A benchtop machine stands on a welded frame, and this rail joins its two side rails at the back. Their inner faces are 510.5 mm apart and they are 30 mm high; the rail lies level with them above and below. Measured from the middle of the rail, two posts 30 mm square stand on it, centred 70 mm to the left and 150 mm to the right, each bringing down up to 200 N. A thin floor sheet is fixed under it by M4 screws 100 mm either side of the middle, and comes off for service. The rail sits inside a cabinet where drips of water are possible. We need 120 a year.

The posts and side rails call for a 30 mm square outline. Solid S235 bar would weigh 3.6 kg, so I saw 30 × 30 × 2 mm box tube to 510.5 mm, at about 0.9 kg.

With 200 N on each post the greatest moment is 169 N × 185 mm = 31 N m, under the left post. With its rounded corners the tube's section modulus is about 1,800 mm³, so the stress is 17 MPa and a thicker wall would gain nothing. The square ends butt against the side rails and are welded.

A 2 mm wall holds fewer than three turns of M4, too few for screws that come out for service. The underside therefore has two 6 mm holes for blind rivet nuts, countersunk to 7 mm so that the nuts' heads lie flush and the floor sheet lies flat. Both are drilled in a jig. Powder coating keeps off rust.

The part in CadQuery (millimetres):

```python
"""Rear rail."""

import cadquery as cq

RIVET_HOLE, RIVET_SINK = 6, 7  # for M4 rivet nuts
RIVET_HEAD = 1
CASE_W = 620
SHEET = 1.5  # thickness of the cabinet's sheet
LAP_PLAY = 0.75  # each side, between the cabinet's cover and the panels that lap over it
COVER_X = CASE_W / 2 - SHEET - LAP_PLAY
TUBE, TUBE_R, SIDE_RAIL_W = 30, 4, 50
RAIL_WALL = 2
SIDE_RAIL_X = COVER_X - SHEET - RIVET_HEAD - SIDE_RAIL_W / 2  # leaves room for a rivet nut's head between side rail and cabinet
FLOOR_SCREW_X = (-100, 100)


def box_section(length, width, wall):
    outer = cq.Workplane("XY").box(length, width, TUBE).edges("|X").fillet(TUBE_R)
    inner = (
        cq.Workplane("XY")
        .box(length, width - 2 * wall, TUBE - 2 * wall)
        .edges("|X")
        .fillet(TUBE_R - wall)
    )
    return outer.cut(inner)


def rivet_seat(body, face, points, wall):
    """The hole of a flush rivet nut."""
    return (
        body.faces(face)
        .workplane(origin=(0, 0, 0))
        .pushPoints(points)
        .cskHole(RIVET_HOLE, RIVET_SINK, 90, depth=wall)
    )


rail = box_section(2 * (SIDE_RAIL_X - SIDE_RAIL_W / 2), TUBE, RAIL_WALL)
rail = rivet_seat(rail, "<Z", [(x, 0) for x in FLOOR_SCREW_X], RAIL_WALL)

result = rail
```
